Each pole of a 100 A busbar joint is bridged by two silvered copper plates, which grip a blade at either end. A spring is needed for each of these jaws, to press its plates on the blade. Depths are measured back from the plates' front edges.

- Each plate is 1.5 mm thick and 12.5 mm wide at the jaw. It is flat to 12.4 mm deep, then flares outward.
- The blade is 2.5 mm thick, and its flat sides begin 8.5 mm deep. The force must act on this overlap.
- Press each plate with about 30 N when the jaw is on its blade.
- Room along the jaw's width is 14 mm: 1 mm past one edge and 0.5 mm past the other.
- The nearest side wall is 5.75 mm from the pole's centre plane; a lid lies 1.9 mm in front of the plates.
- It goes on from the front, without tools, and must not score the silver.
- It carries no current.
- Eight a joint, 5,000 joints a year: 40,000 springs.

A U-shaped clip presses both plates equally and needs no fastening. It is formed from hard 301 stainless strip, 0.5 mm thick, which needs no plating. Inside radii of 2.4 mm keep the hard strip from cracking.

At 13.5 mm wide it covers the jaw of a centred bridge, wherever it lies in the 14 mm of room.

The legs touch about 10 mm deep, within the blade's flat overlap. There they turn outward, so a rounded bend bears on the silver instead of a cut edge, and the lips guide the clip over the plates.

The shape is drawn within 0.2 mm of how it sits. Each leg is formed 5 degrees further in than it sits, so its plate lifts it by about 0.9 mm. A leg alone has 3EI/L³ = 57 N/mm over 11.2 mm; bending of the web and its rounded corners brings that down to about 35 N/mm, which gives about 30 N. The stress at the web is 30 x 11.2 / (13.5 x 0.5² / 6) = 600 MPa, which hard 301 bears elastically.

CAD program (build123d, mm):

```python
"""Jaw spring.

x runs along the jaw's width, y from the front to the back and z across the pole from its centre plane.
y = 0 lies 6.8 mm behind the plates' front edges, so a depth in the brief is y + 6.8.
"""

from build123d import *

BLADE_T = 2.5
BRIDGE_T = 1.5
SPRING_T, SPRING_W, SPRING_R = 0.5, 13.5, 2.4
SPRING_BACK, SPRING_BOW, SPRING_TOUCH, SPRING_LIP, SPRING_BITE = -8.4, 3.9, 3.5, (2, 0.9), 0.2


def strip(path, thick, radii):
    """The section of a bent strip, from the corners of its middle line and the inner radius of each bend."""
    points = [Vector(p) for p in path]
    ways = [(b - a).normalized() for a, b in zip(points, points[1:])]
    left, right, corners = [], [], []
    for point, before, after, radius in zip(points, [ways[0], *ways], [*ways, ways[-1]], [0, *radii, 0]):
        mitre = Vector(0, 0, 1).cross(before + after) * (thick / 2 / (1 + before.dot(after)))
        left.append(point + mitre)
        right.append(point - mitre)
        if radius:
            inward = mitre if before.cross(after).Z > 0 else -mitre
            corners += [(point + inward, radius), (point - inward, radius + thick)]
    with BuildSketch() as section:
        Polygon(*right, *reversed(left), align=None)
        for corner, radius in corners:
            fillet(section.vertices().sort_by_distance(corner)[0], radius)
    return section.sketch


def both_halves(path, thick, radii):
    """A strip that is symmetric about its first axis, from the path of the upper half, from the middle outward."""
    return strip([(u, -v) for u, v in reversed(path)] + path, thick, radii[::-1] + radii)


def spring_section():
    touch = BLADE_T / 2 + BRIDGE_T + SPRING_T / 2 - SPRING_BITE
    path = [(SPRING_BACK + SPRING_T / 2, SPRING_BOW), (SPRING_TOUCH, touch), (SPRING_TOUCH + SPRING_LIP[0], touch + SPRING_LIP[1])]
    return path, SPRING_T, [SPRING_R] * 2


with BuildPart() as spring:
    extrude(Plane.YZ * both_halves(*spring_section()), amount=SPRING_W / 2, both=True)

result = spring.part
```
